Twelve air pads guide the square granite ram of a measuring machine, and each must float 5 to 10 µm off the stone on 5 bar air while a spring or its partner presses it with 215 N. Measured from the stone, an 8 mm ball on a 7.4 mm neck pushes the pad at a height of 9 mm, and the face that holds the ball's screw lies at 17 mm; the pad must align itself to the stone and stay on the ball when no stone is there. Neighbours sit 42 mm apart, and air arrives from the side through an M5 nipple with 4 mm of thread. The shop needs 1200 a year.

For 215 N at 5 bar I want about twice that in pressure times area. A porous graphite face of 33 mm gives 855 mm² × 0.5 MPa = 427 N. With a 2 mm rim the body is 37 mm across, which leaves 5 mm to the next pad.

The body is turned from aluminium, 11.5 mm high. Its recess is 2.5 mm deep and takes a 3 mm disc, which stands 0.5 mm proud, so only the graphite is lapped after bonding. A ring groove behind the graphite spreads the air, fed by a 2 mm hole from the M5 port in the side.

A spherical socket of 4 mm radius lets the pad tilt on the ball. Its bottom is 2 mm above the recess. Above the ball's middle, a groove takes an O-ring of 7.5 mm bore. This is smaller than the ball and larger than the neck, so it snaps over and holds the pad during assembly.

The part in CadQuery (millimetres):

```python
"""Small pad."""

import cadquery as cq

AIR_GAP, BALL_R, SOCKET_DEPTH, PAD_GROOVE = 0.01, 4, 7, (4, 1)
RING_GROOVE_W = 2
RING_GROOVE_H = 1.3
SOCKET_MOUTH = 8.4
BALL_NECK = 7.4
BALL_LAND = 0.5
SOCKET_RING_Z = 1.3


class Pad:
    """An air pad: z = 0 is the stone that it floats on, and its hose leaves along x."""

    def __init__(self, name, d, h, graphite, grooves, port):
        self.name = name
        self.d = d
        self.h = h
        self.graphite = graphite
        self.grooves = grooves
        self.port = port

    @property
    def ball(self):
        return self.h - SOCKET_DEPTH + BALL_R


SMALL = Pad("Small", 37, 12, 3, (8.5,), 8)


def both(size, middle=0):
    return (middle - size / 2, middle + size / 2)


def disc(d, z, at=(0, 0)):
    return cq.Workplane("XY", origin=(*at, min(z))).circle(d / 2).extrude(max(z) - min(z))


def pad_body(pad):
    r, floor = pad.d / 2, pad.graphite + AIR_GAP
    body = (
        cq.Workplane("XZ")
        .polyline([(0, 0.5), (r, 0.5), (r, pad.h - 1), (r - 1, pad.h), (0, pad.h)])
        .close()
        .revolve(360, (0, 0), (0, 1))
        .cut(cq.Workplane("XY", origin=(0, 0, pad.ball)).sphere(BALL_R))
        .cut(disc(SOCKET_MOUTH, (pad.ball - BALL_LAND, pad.h)))
        .cut(disc(BALL_NECK + 2 * RING_GROOVE_H, both(RING_GROOVE_W, pad.ball + SOCKET_RING_Z)))
        .cut(disc(pad.d - 4, (0, floor)))
    )
    for groove in pad.grooves:
        inner, outer = both(PAD_GROOVE[0], groove)
        ring = cq.Workplane("XY", origin=(0, 0, floor)).circle(outer).circle(inner).extrude(PAD_GROOVE[1])
        body = body.cut(ring).cut(disc(2, (floor, pad.port), (groove, 0)))

    port = (r, 0, pad.port)
    depth = r - pad.grooves[-1] + 1
    drill = (
        cq.Workplane("XZ", origin=port)
        .polyline([(0, 0), (0, 2.1), (-depth, 2.1), (-depth - 1.26, 0)])
        .close()
        .revolve(360, (0, 0), (1, 0))
    )
    return body.cut(cq.Workplane("YZ", origin=port).circle(5 / 2).extrude(-5.5)).cut(drill)


result = pad_body(SMALL)
```
